Under the heater block of a wafer hot plate, at 305 °C, lies a steel tray that should stay much cooler. Put something between them to cut the heat that passes down. It must not shed fibres or dust, since a wafer lies just above.

From the block's centre: the block is 205 mm square, and the tray's walls stand 108.5 mm away at the front and sides and 106 mm at the rear. Four 8 mm shoulder screws pass at (±70, 0) and (0, ±70). On each screw a ceramic ring, 14 mm across and 5 mm high, sits above your part and another below it, pressed together with 135 N. As the block heats, the screws move outward by 0.45 mm. A 70 mm tube stands at the centre and passes through your level. We need 300 a year.

Radiation carries much of the heat across a narrow gap at 305 °C, and one sheet between two like surfaces halves it. Bright stainless steel 304 reflects well, stands the heat and sheds nothing, which fibre board would. The 5 mm rings leave an air gap on either side.

The sheet is 1 mm thick, flat and laser cut: 200 mm square with 4 mm corners, so it stays at least 5 mm clear of the tray's walls. The spring load on the 90 mm² under a ring is only 1.5 MPa.

The four screw holes are 9 mm. That gives the 8 mm shoulders 0.5 mm to move outward, just over the 0.45 mm they need. The 74 mm centre hole leaves 2 mm all round the tube.

CAD program (OpenSCAD, mm):

```openscad
// Heat shield.

$fn = 96;

tube_d = 70;
shield_w = 200;
shield_t = 1;  // bright sheet between two air gaps insulates as well as fibre board and sheds nothing
mount_r = 70;
mount_float = 1;  // added to the shoulders' diameter, as they move 0.45 outward while the block heats
shoulder_d = 8;
plate_r = 4;
mounts = [for (p = [[1, 0], [0, 1], [-1, 0], [0, -1]]) p * mount_r];

module rounded_square(w, r) {
    offset(r) square(w - 2 * r, center = true);
}

linear_extrude(shield_t)
    difference() {
        rounded_square(shield_w, plate_r);
        circle(tube_d / 2 + 2 * mount_float, $fn = 192);
        for (p = mounts)
            translate(p) circle((shoulder_d + mount_float) / 2);
    }
```
